A round window in the wall of a vacuum jar needs something to hold its glass in place.

The glass is 120 across and 8 thick. It sits in a stainless flange of 150 outside diameter, on an O-ring, and must end flush with the flange's face, which is the datum. The flange has six M5 threads on a circle of 136. The free view through it is 102 and must not get smaller.

Under vacuum the air presses the glass inward. With the jar vented, only the squeezed O-ring acts, and pushes the glass out with up to 1000 N. The outside is room air, wiped clean, beside water-cooled steel. Operators lean close to look in. We build 25 jars a year.

This ring has to press the glass flush and keep it there against 1000 N. I turn it from 304 plate, which needs no paint next to a wet, wiped jar.

The outside matches the flange at 150. The bore is 104, so it stays 1 mm clear of the view all round and still overlaps the glass by 8.

The screws stand 12 outside the middle of that overlap, so the ring tries to roll. The moment is 1000 × 12 / 2π = 1.9 N m on a section 8 thick and, at a screw hole, 17.5 wide: about 10 MPa. The ring stays flat enough to load the glass evenly.

Six 5.5 holes take the M5 screws. Their 8.5 heads lie wholly on the flat face, inside the 1.5 chamfers that break both front edges for the people who lean in.

The model, in CadQuery:

```python
"""Viewport ring."""

import cadquery as cq

VIEW_D = 150
VIEW_BORE = 102
VIEW_PCD = 136
VIEW_RING_T = 8

result = (
    cq.Workplane("XY")
    .circle(VIEW_D / 2)
    .circle((VIEW_BORE + 2) / 2)
    .extrude(VIEW_RING_T)
    .faces(">Z")
    .edges()
    .chamfer(1.5)
    .faces(">Z")
    .workplane()
    .polarArray(VIEW_PCD / 2, 0, 360, 6)
    .hole(5.5)
)
```
